We need a member for the table that carries a 155 kg welding robot. Six go into each table, so 1,800 a year. Four close the frame between corner legs of 57.15 mm square tube. Two lie under the top plate as bearers, between cross members of the same tube. In all six places the clear gap is 485.7 mm, and the upper ones must lie flush under the plate.

The worst case is a bearer when the arm brakes hard: 3.5 kN, up or down, at two points 93 mm from its ends. Both ends are closed all round by the joint, and the table is then oven-coated. It stands indoors among dust and splashes. Sag under load should stay below 0.2 mm, because it tilts the robot.

I use the tube the legs are made of: 57.15 mm square with a 3.5 mm wall, in S235, sawn square to 485.7 mm. Faces then meet flush, and one stock size serves the frame.

The bearer sees 3,500 N × 93 mm = 325 N m. With a section modulus of about 12,100 mm³ that is 27 MPa, far below yield. Sag decides: with a second moment of about 347,000 mm⁴ the middle moves about 0.13 mm, inside the 0.2 mm allowed.

Square ends need only a saw cut and a weld: a fillet where the end stands on the neighbour's flat, and a filled groove along its 5 mm round corners where the faces meet flush. Welding seals the tube, so air heated by the last seam or the coating oven would blow through the weld or the paint. One 4 mm hole in the middle of one side lets it out. All six places take the same piece, so there is no left or right to mix up, but each must be welded in with its hole facing down. Facing up, the hole would be shut by the plate on the four upper ones and would catch splashes on the two lower ones.

CAD program (FreeCAD, mm):

```python
"""Long rail."""

import FreeCAD as App
import Part
from FreeCAD import Vector

TABLE_SIZE, TABLE_TUBE, TABLE_WALL, TABLE_CORNER = (500, 600), 57.15, 3.5, 5
VENT = 4

LONG_RAIL = TABLE_SIZE[1] - 2 * TABLE_TUBE


def rounded_bar(side, length, radius):
    """A square bar along z, centred on the origin, with rounded long edges."""
    bar = Part.makeBox(side, side, length, Vector(-side / 2, -side / 2, -length / 2))
    long_edges = [e for e in bar.Edges if abs(e.CenterOfMass.z) < 0.001]
    return bar.makeFillet(radius, long_edges)


outside = rounded_bar(TABLE_TUBE, LONG_RAIL, TABLE_CORNER)
# The bore runs out past both ends
bore = rounded_bar(TABLE_TUBE - 2 * TABLE_WALL, LONG_RAIL + 2, TABLE_CORNER - TABLE_WALL)
# The vent goes through the +Y wall only
vent = Part.makeCylinder(VENT / 2, TABLE_WALL + 2, Vector(0, TABLE_TUBE / 2 - TABLE_WALL - 1, 0), Vector(0, 1, 0))

result = outside.cut(bore).cut(vent)
Part.show(result)
```
